The electronics in a drone's nose need a roof that also carries a 0.5 kg radar. Positions are from the middle of the frame. A tub below meets the roof 47 mm down; there it is up to 392 mm wide. A front cover closes a plane 488 mm ahead and is screwed on 112 mm to either side, 24 mm up. The frame has M3 threads 314 mm ahead and 47 mm up, at 45 and 112 mm to either side. The radar stands 440 mm ahead and 88 mm up, on three M3 screws on a 54 mm circle, with a cable in the middle. The arms need the sides open below 54 mm up, behind an edge that leans from 403 mm ahead at the tub to 396 mm ahead at its top. Expect sun, rain, pesticide and hosing, and 25 N sideways from the radar. One goes on each of 30,000 drones a year.

ASA keeps its colour and toughness in the sun without paint, and 30,000 a year pays for a mould. The wall is 2.2 mm, and thicker only behind the louvres. The sides lean inward to the roof, so the shell leaves its mould, and large rounds stiffen it.

A central hump rises to 88 mm for the radar, with a 24 mm cable hole and three 3.4 mm screw holes. Behind that leaning edge the sides are cut away for the arms, and only the roof runs on to the frame. There, four tubes reach down through the roof to the threads at 47 mm. The screws clamp a solid seat and can't pull the skin down.

Two tabs behind the front edge take the cover's tapping screws. Beside the radar are nine louvres a side, 2.5 mm deep. They have a closed floor, because open ones would let rain and the hose onto the electronics.

CAD program (CadQuery, mm):

```python
"""Nose shell."""

import math
import cadquery as cq

DRAFT = 1.0
CLEAR = {2: 2.4, 2.5: 2.9, 3: 3.4, 4: 4.5, 5: 5.5, 6: 6.6}  # ISO 273 medium
BOTH = (1, -1)


def polar(radius, angle):
    return radius * math.cos(math.radians(angle)), radius * math.sin(math.radians(angle))


def slope(angle):
    return math.tan(math.radians(angle))


CHANNEL_Z = 47
SHELL_SCREW_X, SHELL_SCREW_Y = (45, 112), -314
SHELL_R, SHELL_WALL, SHELL_SEAM = 16, 2.2, -CHANNEL_Z
NOSE = [(122, -296, SHELL_SEAM), (180, -400, SHELL_SEAM), (180, -470, SHELL_SEAM), (174, -508, SHELL_SEAM), (55, -530, SHELL_SEAM),
        (120, -300, 56), (166, -400, 42), (175, -470, 30), (169, -502, 26), (55, -520, 26),
        (115, -335, -66), (150, -400, -66), (150, -470, -66), (145, -498, -61), (50, -518, -59)]
HUMP = [(85, -300, 35), (85, -470, 15), (62, -524, 5), (40, -300, 72), (42, -472, 72), (48, -512, 52)]
ARM_NOTCH = (-404, 54, -304)  # its forward edge, its top, and where the roof ends
COVER_Y, COVER_BOLTS = -488, [(112, 24), (-112, 24)]
RADAR_AT = (0, -440, 72 + SHELL_R)
RADAR_SCREWS = [polar(27, 90 + 120 * k) for k in range(3)]
LOUVRE_X, LOUVRE_Y, LOUVRE_DEPTH, LOUVRE_PANEL = (60, 72), range(-440, -359, 9), 2.5, (3.5, 0.6)


def block(x0, x1, y0, y1, z0, z1):
    return cq.Workplane().box(x1 - x0, y1 - y0, z1 - z0, centered=False).translate((x0, y0, z0))


def rod(x, y, z0, z1, d, draft=0):
    """A round upright bar, d across at its start; it narrows by the draft, or widens if that is negative."""
    if not draft:
        return cq.Workplane(origin=(x, y, z0)).circle(d / 2).extrude(z1 - z0)
    end = d / 2 - (z1 - z0) * slope(draft)
    return cq.Workplane(obj=cq.Solid.makeCone(d / 2, end, z1 - z0, cq.Vector(x, y, z0), cq.Vector(0, 0, 1)))


def faceted(corners):
    """The convex body through the corners, symmetric about x = 0."""
    points = [cq.Vector(side * x, y, z) for x, y, z in corners for side in BOTH]
    sides = {}
    for i, a in enumerate(points):
        for j, b in enumerate(points[:i]):
            for c in points[:j]:
                normal = (b - a).cross(c - a)
                heights = [normal.dot(p - a) for p in points]
                # a side of the body has every point on it or to one side of it
                if normal.Length > 0 and not min(heights) < 0 < max(heights):
                    sides[tuple(k for k, h in enumerate(heights) if h == 0)] = normal.normalized()
    faces = []
    for indices, normal in sides.items():
        ring = [points[k] for k in indices]
        centre = sum(ring, cq.Vector()) * (1 / len(ring))
        u = ring[0] - centre
        v = normal.cross(u)
        ring = sorted(ring, key=lambda p: math.atan2((p - centre).dot(v), (p - centre).dot(u)))
        faces.append(cq.Face.makeFromWires(cq.Wire.makePolygon(ring, close=True)))
    return cq.Workplane(obj=cq.Solid.makeSolid(cq.Shell.makeShell(faces)))


CORES = [faceted(NOSE), faceted(HUMP)]


def cushion(core, radius):
    """A faceted body with rounded edges; the corners of the core are the centres of its rounds."""
    return core.shell(radius).union(core)


def skin(inset=0):
    """The outside of the nose, or with an inset the room within it."""
    nose, hump = [cushion(core, SHELL_R - inset) for core in CORES]
    return nose.union(hump)


# What the top shell leaves open for the end frame and the arms
edge, top, back = ARM_NOTCH
arm_notch = (
    cq.Workplane("YZ")
    .polyline([(edge, -60), (edge + 8, top), (back - 4, top), (back, 130), (-200, 130), (-200, -60)])
    .close()
    .extrude(260, both=True)
)

shell = (
    skin()
    .cut(skin(SHELL_WALL))
    .cut(arm_notch)
    .intersect(block(-260, 260, COVER_Y, -200, SHELL_SEAM, 200))
)
within = skin(SHELL_WALL / 2)

# Sunk seats for the screws' heads, from the face that they clamp out through the skin
for x in [side * x for x in SHELL_SCREW_X for side in BOTH]:
    y, z = SHELL_SCREW_Y, CHANNEL_Z
    shell = (
        shell.union(rod(x, y, z, z + 70, 11, -DRAFT).intersect(within))
        .cut(rod(x, y, z + 3, z + 70, 7, -DRAFT))
        .cut(rod(x, y, z - 1, z + 4, CLEAR[3]))
    )

# The radar's window and screws
x, y, z = RADAR_AT
shell = shell.cut(
    cq.Workplane(origin=(x, y, z - 5))
    .circle(12)
    .pushPoints(RADAR_SCREWS)
    .circle(CLEAR[3] / 2)
    .extrude(6)
)

# The louvres beside the radar, in their sunk panels. They have a floor, which keeps rain and wash water off the modules.
(x0, x1), (rim, panel_depth) = LOUVRE_X, LOUVRE_PANEL
y0, y1 = LOUVRE_Y[0], LOUVRE_Y[-1] + 5
middle = (x0 + x1) / 2
floor = skin(LOUVRE_DEPTH + 1.5)
for side in BOTH:
    backing = block(x0 - 2, x1 + 2, y0 - 2, y1 + 2, 40, 95).translate(((side - 1) * middle, 0, 0))
    shell = shell.union(backing.intersect(within).cut(floor))

louvres = (
    cq.Workplane(origin=(0, 0, 95))
    .pushPoints([(side * middle, y + 2.5) for side in BOTH for y in LOUVRE_Y])
    .rect(x1 - x0, 5)
    .extrude(-50, taper=0.8)
    .cut(skin(LOUVRE_DEPTH))
)
panels = (
    cq.Workplane(origin=(0, 0, 95))
    .pushPoints([(side * middle, (y0 + y1) / 2) for side in BOTH])
    .rect(x1 - x0 + 2 * rim, y1 - y0 + 2 * rim)
    .extrude(-50, taper=0.8)
    .cut(skin(panel_depth))
)
shell = shell.cut(louvres).cut(panels)

# Tabs behind the front cover that take its screws
for x, z in COVER_BOLTS:
    tab = (
        cq.Workplane(origin=(x, COVER_Y + 2, z + 30))
        .rect(14, 6)
        .extrude(-36, taper=0.6)
        .intersect(block(-260, 260, COVER_Y, -200, -120, 200))
        .intersect(within)
    )
    shell = shell.union(tab)
shell = shell.cut(
    cq.Workplane("XZ", origin=(0, COVER_Y - 1, 0)).pushPoints(COVER_BOLTS).circle(1).extrude(-9)
)

result = shell
```
